- Insulates one stator tooth of a servo motor and carries its coil; twelve a motor, 600,000 a year.
- Datum: the tooth's root, 17.05 mm from the shaft axis, at mid-length of the core.
- Tooth: 4 wide, 22.8 long, standing 7.83 high; the bobbin goes on from its outer end.
- Neighbouring teeth follow every 30°. Along the core's length a yoke closes the slot 7.35 above the root.
- Coil: 87 turns of wire, 0.367 mm over the enamel, wound before fitting.
- Two solder pins, 0.6 × 5, parallel to the shaft, 2.6 either side of the tooth's middle and 7.55 above the root. They enter a circuit board whose near face lies 16.5 behind mid-length.
- The board must not touch the winding.
- Winding heat up to 155 °C; later potted in epoxy.

At 155 °C the plastic must stay stiff between coil and steel, so this is PPS-GF40, moulded round the two pins.

The barrel's opening is 4.2 × 23.1 mm at its tight end, a slip fit on the tooth, with 0.6° draft and walls of about 0.8 mm. Flanges 8.9 mm wide at the root and 12.1 mm outside follow the 30° wedge. Between them the coil may build from 1.55 to 3.1 mm, an area of 13.1 mm²; the wire needs 9.2.

The pins stand in a bar at the rear end, beyond the core, where the yoke doesn't limit its height. They sit 2.2 mm deep, and a groove in each anchors it. A 1 mm slot leads the wire's start down to the barrel without crossing the finished layers.

Two feet stand 1 mm proud of the rear end and carry the board clear of the winding.

The part in build123d (millimetres):

```python
"""Bobbin."""

from functools import cache
from math import radians, tan
from build123d import *

DRAFT = 0.6
MOULD_DRAFT = 1
STACK = 22.8
TOOTH_W = 4
BOBBIN_H, BOBBIN_L, BOBBIN_WALL = 7.25, 31, 0.8
BOBBIN_FLANGE_W = (8.9, 12.1)
BOBBIN_BORE = (TOOTH_W + 0.2, STACK + 0.3)
BARREL = (BOBBIN_BORE[0] + 2 * BOBBIN_WALL, BOBBIN_BORE[1] + 2 * BOBBIN_WALL)
BARREL_R = 0.8
PIN_BAR, WIRE_SLOT = (7.6, 3.1, 2.2), 1  # the bar at the outer flange's rear end; the slot that leads the winding's start in
TERMINAL_PIN, TERMINAL_PIN_X, TERMINAL_PIN_SUNK = (0.6, 5), 2.6, 2.2
WAIST = (0.1, 0.6)  # depth and length of the groove that anchors a moulded-in contact
TERMINAL_PIN_Z = BOBBIN_H - BOBBIN_WALL + PIN_BAR[2] / 2
FOOT, FOOT_X = (1.2, 1), 4.4  # width and height of the two feet that carry the connection board


def slope(length, angle):
    return length * tan(radians(angle))


def rounded(size, radius, z=0, at=(0, 0), plane=Plane.XY, grow=0):
    with BuildSketch(plane.offset(z)) as sketch:
        with Locations(at):
            RectangleRounded(size[0] + 2 * grow, size[1] + 2 * grow, radius)
    return sketch.sketch


def discs(d, z=0, at=((0, 0),), plane=Plane.XY, bore=0):
    with BuildSketch(plane.offset(z)) as sketch:
        with Locations(*at):
            Circle(d / 2)
            if bore:
                Circle(bore / 2, mode=Mode.SUBTRACT)
    return sketch.sketch


def drafted(sketch, amount, angle=MOULD_DRAFT):
    """An extrusion whose walls lean in by the draft angle."""
    prisms = []
    for face in sketch.faces():
        plane = Plane(face)
        with BuildPart() as prism:
            extrude(face, amount, plane.z_dir)
            draft(prism.faces().filter_by(lambda f: abs(f.normal_at().dot(plane.z_dir)) < 0.5), plane, angle)
        prisms += prism.solids()
    return Part(prisms)


def waist(d, z):
    with BuildPart() as groove:
        extrude(discs(d + 1, z, bore=d - 2 * WAIST[0]), WAIST[1] / 2, both=True)
    return groove.part


PIN_FEET = [(x, BOBBIN_L / 2 - TERMINAL_PIN_SUNK, TERMINAL_PIN_Z) for x in (-TERMINAL_PIN_X, TERMINAL_PIN_X)]
ON_BAR = [Location(foot, (-90, 0, 0)) for foot in PIN_FEET]


@cache
def bobbin_form():
    """The bobbin without its holes; z runs outward along the tooth, and y to the rear."""
    flange = BOBBIN_H - BOBBIN_WALL
    with BuildPart() as form:
        extrude(rounded(BARREL, BARREL_R), BOBBIN_H)
        for width, z in zip(BOBBIN_FLANGE_W, (0, flange)):
            extrude(rounded((width, BOBBIN_L), 1, z), BOBBIN_WALL)
        # The bar for the two pins, and the feet that hold the connection board off the winding
        extrude(rounded(PIN_BAR, 0.3, flange, (0, (BOBBIN_L - PIN_BAR[1]) / 2)), PIN_BAR[2])
        with BuildSketch(Plane.XY.offset(flange)):
            with Locations((-FOOT_X, BOBBIN_L / 2), (FOOT_X, BOBBIN_L / 2)):
                Rectangle(FOOT[0], 2 * FOOT[1])
        extrude(amount=BOBBIN_WALL)
    return form.part


def wire_slot():
    with BuildPart() as slot:
        with Locations((0, BARREL[1] / 2, BOBBIN_H - BOBBIN_WALL)):
            Box(WIRE_SLOT, (BOBBIN_L - BARREL[1]) / 2, PIN_BAR[2], align=(Align.CENTER, Align.MIN, Align.MIN))
    return slot.part


def bobbin_opening():
    with BuildSketch() as opening:
        Rectangle(*[v + 2 * slope(BOBBIN_H, DRAFT) for v in BOBBIN_BORE])
    return drafted(opening.sketch, BOBBIN_H - BOBBIN_WALL + PIN_BAR[2], DRAFT)


def make_terminal_pin():
    with BuildPart() as pin:
        extrude(discs(TERMINAL_PIN[0]), TERMINAL_PIN[1])
        chamfer(pin.edges().sort_by(Axis.Z)[-1], 0.15)
        add(waist(TERMINAL_PIN[0], TERMINAL_PIN_SUNK / 2), mode=Mode.SUBTRACT)
    return pin.part


with BuildPart() as bobbin:
    add(bobbin_form())
    add([bobbin_opening(), wire_slot()], mode=Mode.SUBTRACT)
    with Locations(*ON_BAR):
        add(make_terminal_pin(), mode=Mode.SUBTRACT)

result = bobbin.part
```
